Each track pod has two identical plastic wheels, one driven and one idling. I want one metal hub that serves both, so 400 a year for 200 pods.

The wheel is glass-filled nylon, 27 mm wide, moulded round the hub. Take its middle plane as the datum.

- **Driven wheel:** the hub sits on a 12.01 mm axle with a 4 × 4 × 10 mm key in the middle, which stands 1.5 mm out of the axle. A 15 mm collar on the axle stops the hub at 5.1 mm, and a 14.5 mm spacer holds it at 5.1 mm on the other side. A jam puts 7.34 N m through it.
- **Idling wheel:** two 6800 bearings (10 × 19 × 5 mm) with their outer faces at ±10.5 mm, on a fixed 10 mm axle. Their outer rings turn with the wheel.

It works in mud and rain.

Both jobs fit in one turned piece of 6061-T6, anodised against the wet. It is 21 mm wide and 24 mm across.

Each end has a seat for a 6800 bearing, 5 mm deep and bored 0.01 mm under size, because the outer ring turns and must be pressed. A relief 0.4 mm deep behind each seat keeps the inner ring free. Between them is a 12 mm bore, 10.2 mm long, with a broached 4 mm keyway. On the driven wheel the collar and spacer reach through the empty seats to the ends of this bore; on the idler, the fixed axle passes through it with 1 mm to spare all round.

At the jam the key presses with 7.34 / 0.006 = 1,223 N, about 82 MPa on the keyway's side. The outside is knurled to carry torque into the nylon, and a groove 3 mm wide and 0.8 mm deep stops the wheel from creeping sideways.

The model, in build123d:

```python
"""Wheel hub. Knurled outside, though drawn plain; its keyed bore serves the sprocket, its two seats the idler."""

from build123d import *

HUB_D = 24
HUB_W = 21
HUB_GROOVE = (22.4, 3)  # diameter and width, keys the hub in the wheel
LEAD_IN = 0.3
B6800 = (10, 19, 5, 12.9)
B6801 = (12, 21, 5, 14.9)
RING_FIT = 0.01  # a seat is under size where its outer ring is pressed in, over size where it floats
SEAT_RELIEF = (2.5, 0.4)  # narrower than its seat, and depth: clears the inner ring
HUB_SEAT = B6800[2]  # the outer rings are pressed home
HUB_FLOOR_Y = HUB_W / 2 - HUB_SEAT - SEAT_RELIEF[1]
HUB_KEY = (4, 10, 2.5, 1.8)
HANGING = (Align.CENTER, Align.CENTER, Align.MAX)


def from_above(points, z):
    return [Location((x, y, z)) for x, y in points]


def from_below(points, z=0):
    return [Location((x, y, z), (180, 0, 0)) for x, y in points]


def seat(d, depth, lead_in=LEAD_IN):
    Hole(d / 2, depth)
    Cone(d / 2, d / 2 + lead_in, lead_in, align=HANGING, mode=Mode.SUBTRACT)


def relieved_seat(bearing, fit, lead_in=LEAD_IN):
    _, outside, width, _ = bearing
    seat(outside + fit, width, lead_in)
    Hole((outside - SEAT_RELIEF[0]) / 2, width + SEAT_RELIEF[1])


def turned_section(steps):
    """Half section in the XZ plane, from (diameter, z) corners."""
    with BuildSketch(Plane.XZ) as section:
        Polygon(*[(d / 2, z) for d, z in steps], align=None)
    return section.sketch


def keyway(key, bore):
    width, _, _, depth = key
    with BuildSketch() as section:
        Rectangle(bore / 2 + depth, width, align=(Align.MIN, Align.CENTER))
    return section.sketch


def hub_outside(bore):
    groove_d, groove_w = HUB_GROOVE
    half = [(groove_d, groove_w / 2), (HUB_D, groove_w / 2), (HUB_D, HUB_W / 2), (bore, HUB_W / 2)]
    return [(d, -z) for d, z in reversed(half)] + half


with BuildPart() as hub:
    revolve(turned_section(hub_outside(B6801[0])), Axis.Z)
    with Locations(*from_above([(0, 0)], HUB_W / 2), *from_below([(0, 0)], -HUB_W / 2)):
        relieved_seat(B6800, -RING_FIT)
    with Locations(*from_above([(0, 0)], HUB_FLOOR_Y), *from_below([(0, 0)], -HUB_FLOOR_Y)):
        seat(B6801[0], HUB_FLOOR_Y)
    extrude(keyway(HUB_KEY, B6801[0]), HUB_W, both=True, mode=Mode.SUBTRACT)

result = hub.part
```
